The wearer of a prosthetic leg frees it by pressing a button on the side of its lock. The button's plunger needs a bearing that stands out from the lock housing. All distances are from the housing's side face.

- Plunger: 7.9 mm across, sliding 6 mm inward; it is put in from outside, after this part.
- Housing: aluminium, 15 mm high, with the plunger on its mid-height.
- The slide that the plunger moves ends 6 mm inside the face and must not touch this part.
- Button: 12 mm across, its inner face 27.5 mm outside at rest and 21.5 when pressed. No skin or cloth may be pinched there.
- A finger presses with up to 15 N, often off centre, 45 mm out.
- Sweat and dust; 1,500 a year.

An off-centre push tilts the plunger, and a long bore resists that best. The guide is 22.3 mm long, of which 16.5 mm stands outside the housing. Its end stays 5 mm short of the pressed button, so nothing is pinched.

The bore is 8 mm, for 0.1 mm of play, and runs straight through so that the plunger can follow from outside.

An M12 × 1 thread holds the guide. In a 15 mm housing it leaves 1.5 mm of metal above and below, where a larger thread would break out sooner. Its inner end stops 0.2 mm short of the slide. A 13 mm body gives it a shoulder against the housing, and an undercut lets the thread run up to that shoulder. Locking compound secures it.

Everything is concentric, so thread and bore are turned in one chucking from 6061-T6 bar. Anodising gives the bore a hard, corrosion-resistant surface.

The part in CadQuery (millimetres):

```python
"""Plunger guide. z runs outward along the plunger from the lock's centre; the housing's side face is at z = 26."""

import cadquery as cq

LOCK_W = 52
LATCH_D = 8
LATCH_HEAD = 20
GUIDE_X = (LATCH_HEAD + 0.2, 42.5)
GUIDE_D = 13

start, end, shoulder = *GUIDE_X, LOCK_W / 2
guide = (
    cq.Workplane("XY", origin=(0, 0, start))
    .circle(12 / 2)
    .extrude(shoulder - 1.6 - start)
    .faces("<Z")
    .edges()
    .chamfer(0.7)
    .faces(">Z")
    .workplane()
    .circle(10.5 / 2)
    .extrude(1.6)
    .faces(">Z")
    .workplane()
    .circle(GUIDE_D / 2)
    .extrude(end - shoulder)
    .faces(">Z")
    .edges()
    .chamfer(0.6)
    .faces(">Z")
    .workplane()
    .hole(LATCH_D)
)

result = guide
```
